- The wearer presses this panel on the back of a prosthetic hand to change grips, often without looking, so a press anywhere near the middle should work.
- It lies in a round-ended recess, 46.6 x 20.6 mm and 2.7 mm deep. Datum: the recess's centre and floor.
- Two foam pads, 1.5 mm thick, 3 mm along the recess and 10 mm across, stand at ±19.3 mm. Together they give 5 N/mm. They are glued to the floor and to the panel, and nothing else holds it in.
- A membrane switch, 34 x 13 x 0.8 mm, lies on the floor between them. Its dome is at the centre, clicks at 2 N and travels 0.3 mm.
- It must click below 6 N, and never rest on the dome.
- Sweat, and rubbing by sleeves.
- 250 a year.

The panel is drawn for four pads 2.5 mm thick and a recess 3.7 mm deep, in place of the two pads and the 2.7 mm; the reason follows below. Resting on the foam, the panel's underside is 2.5 mm above the floor and 1.7 mm above the switch. A central pip, 3 mm across and 1.5 mm high, takes up most of that and leaves 0.2 mm, so at these sizes the dome is free until the panel is pressed. But such foam varies by about 0.25 mm in thickness and the printed pip by 0.1 mm or more, so some panels would rest on the dome. Gauge each panel with its pads on: the pip's end must lie at least 1.0 mm short of the pads' faces. Rub the pip down where it stands too high, as about half of them will. It is drawn high on purpose, since it can be rubbed down but not built up.

A press then moves 0.2 + 0.3 = 0.5 mm. On the two pads the foam would take 0.5 × 5 = 2.5 N and the dome 2 N, so a stiff panel would click at about 4.5 N. This one would also bend by nearly 0.2 mm between them, which leaves the foam about 1.7 N, so it would click at about 3.7 N.

That would hold only near the long centreline. Pads 10 mm across hardly keep the panel from rolling, so a press to one side would tip it onto the switch's long edge, 6.5 mm from the centreline. At 4 mm off, the click would then take about 3.7 × 6.5 / (6.5 - 4) = 9.6 N, which misses the 6 N. So the panel stands on four pads of the same foam, 6 mm along the recess, 3 mm across and 2.5 mm thick, beside the switch at ±12 mm along and ±8.2 mm across. The pads' designer is asked for these, and the back cover's designer is asked to sink the recess's floor by 1 mm, to 3.7 mm, and to cut the slit for the switch's lead through it to match. No panel is to be printed until both have agreed: on the two 1.5 mm pads its pip would reach 1.5 - 0.7 = 0.8 mm into the switch and hold the dome down. The foam then gives 5 × 72/60 × 1.5/2.5 = 3.6 N/mm, and the click takes 0.5 × 3.6 + 2 = 3.8 N. When it comes, 1.2 mm is still free over the switch's edges. A press 4 mm to one side tips the panel by about 0.4 mm at the long edge, and one 8 mm along from the middle tips it by about 1.0 mm at the switch's end, so neither touches. Where the foam is thick and the pip low, the gap over the dome grows by up to 0.25 + 0.1 = 0.35 mm, and a press in the middle takes 0.85 × 3.6 + 2 = 5.1 N, still below 6 N.

The outline is 46 x 20 mm with round ends, which leaves 0.3 mm all round so that it cannot bind. The top is crowned across its width, from about 1.2 mm thick where the rounding of the long edges begins to 1.8 mm in the middle. That rounding begins about level with the recess's mouth, and a finger can feel the crown. But the crown runs out through the round ends, whose tips stand 0.6 mm proud, and a sharp edge there can catch a sleeve. So the top edge is rounded by 0.5 mm, which leaves only 0.1 mm of upright wall above the mouth at the tips.

It is printed in PA12 powder and lacquered against sweat.

The part in build123d (millimetres):

```python
"""Button panel. The origin is the centre of its underside, 2.5 mm above the recess's floor; +Z points out of the recess."""

from build123d import *

BUTTON_L = 46
BUTTON_W = 20
BUTTON_T = 1.2
PIP_D = 3
PIP_H = 1.5  # drawn high, and rubbed down to the gauge
BUTTON_ROUND = 0.5  # on the top edge, whose ends stand proud where sleeves rub


def oblong(frame, length, width, r=None):
    """A rectangle with round corners; without r, with round ends."""
    with BuildSketch() as s:
        RectangleRounded(length, width, r) if r else SlotOverall(length, width)
    return frame * s.sketch


def disc(frame, d):
    with BuildSketch() as s:
        Circle(d / 2)
    return frame * s.sketch


with BuildPart() as p:
    with BuildSketch(Plane.YZ):
        with BuildLine():
            edge = BUTTON_W / 2 + 1
            ThreePointArc((-edge, BUTTON_T - 0.2), (0, BUTTON_T + 0.6), (edge, BUTTON_T - 0.2))
            Polyline((edge, BUTTON_T - 0.2), (edge, 0), (-edge, 0), (-edge, BUTTON_T - 0.2))
        make_face()
    extrude(amount=BUTTON_L, both=True)
    extrude(oblong(Pos(), BUTTON_L, BUTTON_W), 3, mode=Mode.INTERSECT)
    extrude(disc(Pos(), PIP_D), -PIP_H)
    fillet(p.faces().sort_by(Axis.Z)[-1].edges(), BUTTON_ROUND)

result = p.part
```
